Where a rectangular support column passes through the oil pan of a machine tool, the edge of the cut-out needs a wall to keep the oil in.

Take the middle of the column's front face, level with the pan's top, as datum:
- Column: 400 mm deep, 560 mm wide, square front corners, rear corners rounded to 30 mm.
- Cut-out: 2 mm larger on every side, in 3 mm mild steel.
- The column already stands when the wall is fitted, so nothing can be threaded over its top.
- Another opening in the pan begins 40 mm in front of the column.
- Oil stands up to 30 mm deep.
- Twelve machines a year.

The column is in the way of a closed frame, so I split the wall on the centreline into two U shapes that come in from the two sides. They are the same piece turned over, two to a machine.

Each is a 40 mm strip of 3 mm S235, laser cut and bent twice. The back of the U is 404 mm long and the legs are 282 mm, which puts its inner faces on the edge of the cut-out, 2 mm off the column. The inside bend radius is 3 mm. A much larger one would touch the column's square front corners; this one leaves about 1.6 mm.

In front, the outer face stands 5 mm from the column, so 35 mm of pan remains before the next opening. The 40 mm height gives 10 mm above the oil. The foot and the two butt joints are seal welded, then painted.

On its own, the wall holds only the oil that stands in the pan. Oil that runs down the column itself falls through an open gap, which is 2 mm wide and about 14 mm at the rounded rear corners. So after painting, that gap is packed with closed-cell NBR foam to 5 mm below the wall's top: 3 mm cord, squeezed by a third, and thicker cord in the rear corners. Oil-resistant sealant caps the foam all round. It slopes from the column down to the wall's top edge, so that the oil runs over the wall into the pan.

The model, in CadQuery:

```python
"""Column collar, the half at +y. z = 0 is the pan's top; the column's front face lies at x = 1040."""

import cadquery as cq

STAY_COLUMN_X = (1040, 1440)
STAY_COLUMN_HALF = 280
PAN_SHEET = 3
PAN_COLLAR = 40
PAN_GAP = 2  # packed with foam and capped with sealant after painting


def inset(span, by):
    return (span[0] + by, span[1] - by)


def block(span, y, r):
    """A block from y = 0, with its two far upright edges rounded."""
    return (
        cq.Workplane("XY", origin=(span[0], 0, 0))
        .box(span[1] - span[0], y, PAN_COLLAR, centered=False)
        .edges("|Z and >Y")
        .fillet(r)
    )


def collar(span, y, t=PAN_SHEET):
    """A strip that stands on the pan along the edge of a cut-out."""
    return block(inset(span, -t), y + t, 2 * t).cut(block(span, y, t))


def make_column_collar():
    return collar(inset(STAY_COLUMN_X, -PAN_GAP), STAY_COLUMN_HALF + PAN_GAP)


result = make_column_collar()
```
